Design the sealing edge of a small suction cup for thin, finished panels.

- It may touch the panel only within a strip 20 mm wide.
- Above it comes a silicone bellows, moulded on afterwards. Its wall ends 2 mm above the panel, 8.6 mm inside and 10.4 mm outside, and its inner face widens upward to 10.7 mm at about 3.4 mm.
- The two must hold together until the edge itself lets go of the panel, at 0.6 bar of vacuum.
- Air passes through the middle.
- It must seal on surfaces that slope by up to 10° and leave no mark.
- Needed: 2,500 a year.

A strip of 20 mm leaves room for a lip 17.2 mm across. I press it in soft silicone, softer than a bellows could be, so that it bends to the panel first.

The underside is a shallow cone, 1.3 mm deep, that ends in a flat sealing band 0.4 mm wide. The upper side slopes down to a rim 0.45 mm thick, and the mould parts at that rim's top edge, off the sealing face.

The rim lets go at 211 mm² × 0.06 N/mm² = 13 N, and the bond must outlast that. A flat seat at 2 mm takes the bellows' end. A collar inside it rises another 1.2 mm and bulges to 9.8 mm, following the bellows' inner face as a key. Together they give about 53 mm² of bond, at 0.25 MPa. The bore is 7.4 mm.

CAD program (build123d, mm):

```python
"""Suction cup lip."""

from build123d import *

WAIST_D = 9.4
LIP_D = 17.2
FOLD_Z = (9.8, 8.2, 6.6, 5, 3.4, 2)  # heights on the bellows, from its top collar down to its mouth; only the mouth's is used here
FOLD_WALL = 0.9  # measured radially
LIP_KEY = 0.7  # how far the lip's collar follows the last fold


def turned(corners, rounds=()):
    """A solid of revolution about z. A corner is (radius, z), or (radius, z, R) if an arc leads to it; rounds are (corner, R)."""
    with BuildPart() as solid:
        with BuildSketch(Plane.XZ) as section:
            with BuildLine():
                for start, end in zip(corners, corners[1:] + corners[:1]):
                    RadiusArc(start[:2], end[:2], -end[2]) if len(end) == 3 else Line(start[:2], end)
            make_face()
            for index, radius in rounds:
                fillet(section.vertices().sort_by_distance(corners[index])[0], radius)
        revolve(axis=Axis.Z)
    return solid.part


def lip_faces():
    """The lip's corners above and below, both from the middle outward."""
    mouth, seat = WAIST_D / 2 + 0.5 - FOLD_WALL, FOLD_Z[-1]
    # The bellows is vulcanised onto the seat and the keyed collar: 53 mm2 of bond, at 0.25 MPa when the rim lets go at 13 N
    above = [(mouth - 0.6, seat + 1.2), (mouth + 0.2, seat + 1.2), (mouth + 0.6, seat + LIP_KEY), (mouth, seat), (mouth + 1.2, seat), (LIP_D / 2, 0.45)]
    below = [(mouth - 0.6, seat - 0.7), (mouth + 1, seat - 0.7), (LIP_D / 2 - 0.4, 0), (LIP_D / 2, 0)]
    return above, below


above, below = lip_faces()
with BuildPart() as lip:
    add(turned(below + above[::-1]))

result = lip.part
```
